A soft foam bumper and the safety edge inside it need a stiff back that bolts to the end of a cargo vehicle. The vehicle's end wall is flat for 198 mm each side of the centre line, then turns back by 45° for another 67 mm. The bumper's bar is 23 mm high, and 2 mm is left between its back and the wall. On the bar's mid-height the wall has 9.5 mm holes at the centre line and 150 mm either side, and a 16 mm hole 110 mm to one side, through which the edge's 10 mm plug must pass. If the vehicle drives against something solid, up to 1.9 kN pushes straight back. Build 400 a year for indoor use; a damaged bumper should come off as one unit.

Foam cannot hold a bolt, so it is bonded to a steel strip that can. The wall behind takes the 1.9 kN directly, which means the strip needs no stiffness of its own in that direction. Laser-cut S235 of 2 mm, the room available, is enough.

Two 45° bends make it follow the wall round both corners, so the foam is backed along the end and across both corners. The strip is 21 mm high and stays 1 mm inside the bar's top and bottom edges, where no steel shows or scrapes.

M6 studs welded to its back pass through the wall's three 9.5 mm holes, with play for the bends' tolerance, and take nuts from inside. That leaves the front smooth for bonding. The only hole is 12 mm across, 110 mm off centre, and lets the 10 mm plug through.

The part in build123d (millimetres):

```python
"""Bumper carrier, drawn in its place at the vehicle's +x end: the origin is on the ground under the vehicle's middle, z is up, and the strip's back lies on the end wall at x = 575.5."""

import math
from itertools import pairwise
from build123d import *

WIDTH = 500
BODY_L, CORNER = 1160, 50  # without the bumpers; the cut corners
SKIN_T = 1.5
WALL_T = 3
THIN_T = 2
SKIN_IN = 3  # the vehicle's outer skins stand this far inside the edge of its deck, the flat top
WALL_IN = SKIN_IN + SKIN_T
WALL_X = BODY_L / 2 - WALL_IN - WALL_T
SEAM = 1
BUMPER_Z = 80
BAR_Z = 57
BUMPER_LEAD_Y = -110
PLUG_HOLE = 12
BAR_MID_Z = (BAR_Z + BUMPER_Z) / 2
END = Plane.YZ


def plan(inset):
    """The +x +y corner of the body's plan, so far inside the deck's edge: where the end face stops, and where the side does."""
    cut = CORNER + inset * (math.sqrt(2) - 1)
    return (BODY_L / 2 - inset, WIDTH / 2 - cut), (BODY_L / 2 - cut, WIDTH / 2 - inset)


def nose(inset, back_x=None):
    """Corners of a sheet that wraps the +x end, anticlockwise; with back_x it runs on along the sides."""
    half = [*plan(inset), *([(back_x, WIDTH / 2 - inset)] if back_x else [])]
    return [(x, -y) for x, y in half[::-1]] + half


def section(corners, t, r=None):
    """Section of a bent sheet: one face runs through the corners, and the sheet lies to its left."""
    near = [Vector(c) for c in corners]
    ways = [(b - a).normalized() for a, b in pairwise(near)]
    lefts = [Vector(-w.Y, w.X) for w in ways]
    far = [p + (m + n) * (t / (1 + m.dot(n))) for p, m, n in zip(near, [lefts[0], *lefts], [*lefts, lefts[-1]])]
    with BuildSketch() as sketch:
        Polygon(*near, *far[::-1], align=None)
        for p, q, (a, b) in zip(near[1:], far[1:], pairwise(ways)):
            outer, inner = (p, q) if a.cross(b).Z > 0 else (q, p)
            fillet(sketch.vertices().sort_by_distance(inner)[0], r or t)
            fillet(sketch.vertices().sort_by_distance(outer)[0], (r or t) + t)
    return sketch.sketch


def holes(*patterns):
    """Round holes: each pattern is a diameter and its places."""
    with BuildSketch() as sketch:
        for d, places in patterns:
            with Locations(*places):
                Circle(d / 2)
    return sketch.sketch


with BuildPart() as part:
    with BuildSketch(Plane.XY.offset(BAR_Z + SEAM)):
        add(section(nose(WALL_IN - THIN_T), THIN_T))
    extrude(amount=BUMPER_Z - BAR_Z - 2 * SEAM)
    with BuildSketch(END.offset(WALL_X)):
        add(holes((PLUG_HOLE, [(BUMPER_LEAD_Y, BAR_MID_Z)])))
    extrude(amount=CORNER, mode=Mode.SUBTRACT)

result = part.part
```
